When a pool cleaner is lifted out, water must leave through ports in its floor; while it works, suction of 0.02 bar must keep those ports shut. Design the valve for one group of ports, 60,000 a year. Taking a line across the floor and its midpoint as datum, three ports lie side by side, centred 9.2 mm apart, each 7.5 mm wide and reaching from 2.5 to 18.5 mm ahead of the line. Two 3.5 mm holes lie 3.5 mm behind the line, 10 mm to each side. The floor is 2.5 mm thick and its underside runs 10 mm above the pool's floor. The valve should open about 20° under 100 mm of water, in chlorinated water and sun.

Suction and the water's own weight can work this valve, so it needs neither hinge nor spring. One piece of pressed silicone does it, and it stays soft in sun and chlorine.

The flap is 31 mm wide and reaches 21 mm ahead of the line, which overlaps the ports by 2.5 mm all round. It is 1.2 mm thick. It is not clamped round the ports but only lies against the floor. Over a 7.5 mm port, 0.02 bar then dents it by at most 5 × 0.002 × 7.5⁴ / (32 × 2.5 × 1.2³) = 0.23 mm, so it stays shut. A head of 100 mm puts 0.34 N on the three ports, far more than is needed to bend it 20°.

The root behind the line is 2 mm thick, so that the bending happens ahead of it. Two 3.5 mm studs go through the floor, and barbs 5.1 mm across hold them above it. Their tips taper to 2.1 mm for pushing in by hand.

The model, in CadQuery:

```python
"""Drain flap."""

import cadquery as cq

WALL, THIN = 2.5, 2
DRAIN_SIZE = (21, 31, 1.2)
DRAIN_ROOT = 7
DRAIN_STUDS = (-10, 10)
DRAIN_STUD_D = 3.5


def make_drain_flap():
    """It hangs under the tray's floor on two barbed studs. Suction shuts it, and the water's weight opens it when the cleaner is lifted."""
    length, width, thick = DRAIN_SIZE
    r = DRAIN_STUD_D / 2
    flap = (
        cq.Workplane("XY", origin=(-DRAIN_ROOT, 0, -thick))
        .box(DRAIN_ROOT + length, width, thick, centered=(False, True, False))
        .edges("|Z")
        .fillet(3)
    )
    root = (
        cq.Workplane("XY", origin=(-DRAIN_ROOT, 0, -THIN))
        .box(DRAIN_ROOT, width, THIN, centered=(False, True, False))
        .edges("|Z")
        .fillet(3)
    )
    stud = (
        cq.Workplane("XZ")
        .polyline([(0, 0), (r, 0), (r, WALL), (r + 0.8, WALL), (r + 0.8, WALL + 0.4), (r - 0.7, WALL + 3), (0, WALL + 3)])
        .close()
        .revolve(360, (0, 0, 0), (0, 1, 0))
    )
    flap = flap.union(root)
    for y in DRAIN_STUDS:
        flap = flap.union(stud.translate((-DRAIN_ROOT / 2, y, 0)))
    return flap


result = make_drain_flap()
```
